Coins, pens and drips fall through a slotted lid onto a hot braking resistor, and this piece must turn them aside without choking the air that two fans blow up through it. The resistor measures 380 × 120 × 60 mm and its top lies 378 mm above the floor. Its upright back has three M5 threads at height 368, at the middle and 150 mm to either side; their screws come through a supporting flange whose lower edge is at height 356. Two cable plugs, one of them at 750 V, stick out 70 and 45 mm from the resistor's front, at height 348 and 150 mm to either side of the middle. A perforated guard leaves room up to height 402; its own 2 mm leg hangs on the same screws, against the flange. The piece carries only its own weight and what lands on it. One goes into each machine, 60 a year.

A solid roof has to lie above the resistor and still let air out sideways. I fold it from 2 mm galvanised sheet, which needs no paint near the heat.

A short leg slips between the guard's leg and the resistor's back, with three 5.5 mm holes, so the resistor's own screws clamp it and no extra fixings are needed. The roof starts at height 398 and falls 3° toward the front, so that drips run off away from the leg. It reaches 15 mm past the resistor at the front and at each end, so what runs off misses the case. At the front, though, it can drip on the two plugs, which stand right under the roof's edge: both must be of a kind that is sealed against splashes when mated, IP54 or better.

The gap over the resistor is about 18 mm at the back and 12 mm at the front. Front and ends together leave roughly 8000 mm² for the fans' air. The front corners are rounded to 6 mm.

The part in CadQuery (millimetres):

```python
"""Resistor hood. y is the height above the floor; the leg's back lies on z = 0, and the roof reaches toward +z."""

import math
import cadquery as cq

CLEAR = {4: 4.5, 5: 5.5, 6: 6.6, 8: 9, 10: 11, 12: 13.5, 24: 26}  # clearance holes
LID_Z = 410
SEAM_FLANGE = 54
RESISTOR = (380, 120, 60)
RESISTOR_SCREW_X = (-150, 0, 150)
RESISTOR_SCREW_Z = 368
SHIELD_T = 2
SHIELD_OVER = 15
DRIP_TOP = 398
DRIP_SLOPE = 3

top = DRIP_TOP
slope = DRIP_SLOPE
reach = RESISTOR[1] + SHIELD_OVER - SHIELD_T

t, half = SHIELD_T, RESISTOR[0] / 2 + SHIELD_OVER
bottom = LID_Z - SEAM_FLANGE


def bend(r, angle, along=0):
    """The point (y, z) at this radius and angle about the fold's axis, moved along the tangent there."""
    a = math.radians(angle)
    return (
        top - 2 * t + r * math.cos(a) - along * math.sin(a),
        2 * t + r * math.sin(a) + along * math.cos(a),
    )


middle = (slope - 90) / 2

# leg, fold and roof in one section
shield = (
    cq.Workplane("YZ")
    .moveTo(bottom, 0)
    .lineTo(top - 2 * t, 0)
    .threePointArc(bend(2 * t, middle), bend(2 * t, slope))
    .lineTo(*bend(2 * t, slope, reach))
    .lineTo(*bend(t, slope, reach))
    .lineTo(*bend(t, slope))
    .threePointArc(bend(t, middle), (top - 2 * t, t))
    .lineTo(bottom, t)
    .close()
    .extrude(half, both=True)
)

# rounded corners of the leg and the roof
shield = shield.faces("<Y").edges("<X or >X").fillet(4)
shield = shield.faces(">Z").edges("<X or >X").fillet(6)

# resistor screws
shield = shield.cut(
    cq.Workplane("XY")
    .pushPoints([(x, RESISTOR_SCREW_Z) for x in RESISTOR_SCREW_X])
    .circle(CLEAR[5] / 2)
    .extrude(t)
)

result = shield
```
